- A cylinder rod lifts a hood by a steel arm. The arm must stay on the rod, but be free to shift at least 3 mm sideways in any direction.
- Rod end: M20 x 1.5, 40 mm long, above a shoulder.
- On the thread sit two 4 mm washers of 21 mm bore, one below and one above the arm, and a nut 10 mm high. This part goes between the washers.
- Arm: 15.9 mm thick with a 32 mm hole. A 1.5 mm slide washer of 28 mm bore lies under it.
- The nut is tightened to about 10 kN, and none of that may clamp the arm.
- Quantity: 24 a year.

Nut force has to bypass the arm, so a stiff spacer must be slightly longer than what it surrounds. Arm and slide washer together are 17.4 mm; the sleeve is 18 mm, which leaves the arm 0.6 mm of free height.

Steel tube of 25.4 x 2.5 mm suits the diameters. Its 20.4 mm bore slips over the M20 thread, and its outside leaves (32 - 25.4)/2 = 3.3 mm of float in the arm's hole. It also clears the slide washer's 28 mm bore. The wall has 180 mm² of section, so 10 kN gives 56 MPa.

Washers, sleeve and nut add up to 36 mm, within the 40 mm thread. The piece is sawn square and zinc-plated, with no machining.

CAD program (FreeCAD, mm):

```python
"""Rod sleeve."""

import FreeCAD as App
import Part
from FreeCAD import Vector

ROD_SLEEVE = dict(d=25.4, wall=2.5)
SLEEVE_LENGTH = 18


def tube(section, length):
    """A sawn length along X, about its middle."""
    start = Vector(-length / 2, 0, 0)
    axis = Vector(1, 0, 0)
    outer = Part.makeCylinder(section["d"] / 2, length, start, axis)
    bore = Part.makeCylinder(section["d"] / 2 - section["wall"], length, start, axis)
    return outer.cut(bore)


sleeve = tube(ROD_SLEEVE, SLEEVE_LENGTH)

result = sleeve
Part.show(result)
```
